A hydraulic cylinder pulls on a robot's arm to balance its weight. This is its pressure tube. Zero is the tube's rear end, where the piston's rear face stands when fully in.

- Piston: 60 mm, 27 long, stroke 264. Its seal lies 4.8 to 11.2 mm from its rear face and is 61.3 mm across when free. The seal must stay in the tube over the whole stroke. The piston's guide ring, a split strip of PTFE, lies 15 to 24.5 mm from its rear face. The arm's swings use 225 mm of the stroke; only a crash goes further.
- Piston and rod are put in from the rear.
- Oil in front of the piston, rated for 330 bar; air behind it.
- Rear cap and front head both screw on outside with M75 × 1.5, 18 mm of thread each.
- The head seals with an O-ring, 63 × 3, on the tube's front end face.
- Moves at every swing of the arm, for years; factory air.
- One per robot, 2,000 robots a year.

The seal's front edge travels to 11.2 + 264 = 275.2 mm, so the tube is 277 mm long. The front of the piston may run on into the head, whose bore is 63 mm there, but its guide ring should not. The ring starts to leave the tube at 277 - 24.5 = 252.5 mm of stroke, and at 264 mm it stands 2 mm clear. It can then spring open and catch on the tube's edge on the way back. Only a crash goes so far. After a crash at that end of the swing, the arm must first be propped, as the cylinder helps to hold it up. Then the cylinder must be relieved of pressure and opened, the guide ring renewed and the bore checked for scores.

Cold-drawn S355 tube of 76.2 mm gives a wall of 8.1 mm round the 60 mm bore. The weakest place is the run-out groove of the front thread, 72.6 mm across. At 330 bar the hoop stress at the bore there is 33 × (36.3² + 30²) / (36.3² - 30²) = 175 MPa, half the yield. The pull on the head adds 56 kN over 1,312 mm², or 42 MPa lengthwise.

At the rear the bore opens in a ramp of 20°, 4.5 mm long, to 63.3 mm. It squeezes the seal in gently, and the seal stops just short of it in use.

Both ends are turned and threaded. The bore is ground, as the seal runs on it.

CAD program (CadQuery, mm):

```python
"""Barrel. Its rear end, the zero of the brief, lies at z = 80 here, and its front end at z = 357."""

import math
import cadquery as cq

LEAD_IN = 0.6
TURNED_RAMP = 20  # degrees of the lead-ins that a seal passes

BARREL_D = 76.2
BARREL_BORE = 60
BARREL_THREAD = 75
BARREL_START = 80
BARREL_END = 357
GROOVE_D = 72.6
RAMP = 4.5  # the piston goes in from the rear, over a ramp that its seal never reaches in use

r_body, r_bore, r_thread, r_groove = BARREL_D / 2, BARREL_BORE / 2, BARREL_THREAD / 2, GROOVE_D / 2
ramp_rise = RAMP * math.tan(math.radians(TURNED_RAMP))

# corners (radius, z)
outside = [
    (r_thread - LEAD_IN, BARREL_START),
    (r_thread, BARREL_START + LEAD_IN),
    (r_thread, 100),
    (r_groove, 100),
    (r_groove, 104),
    (r_body - LEAD_IN, 104),
    (r_body, 104 + LEAD_IN),
    (r_body, BARREL_END - 24 - LEAD_IN),
    (r_body - LEAD_IN, BARREL_END - 24),
    (r_groove, BARREL_END - 24),
    (r_groove, BARREL_END - 20),
    (r_thread, BARREL_END - 20),
    (r_thread, BARREL_END - LEAD_IN),
    (r_thread - LEAD_IN, BARREL_END),
]
bore = [
    (r_bore + LEAD_IN, BARREL_END),
    (r_bore, BARREL_END - LEAD_IN),
    (r_bore, BARREL_START + RAMP),
    (r_bore + ramp_rise, BARREL_START),
]

result = (
    cq.Workplane("XZ")
    .polyline(outside + bore)
    .close()
    .revolve(360, (0, 0, 0), (0, 1, 0))
)
```
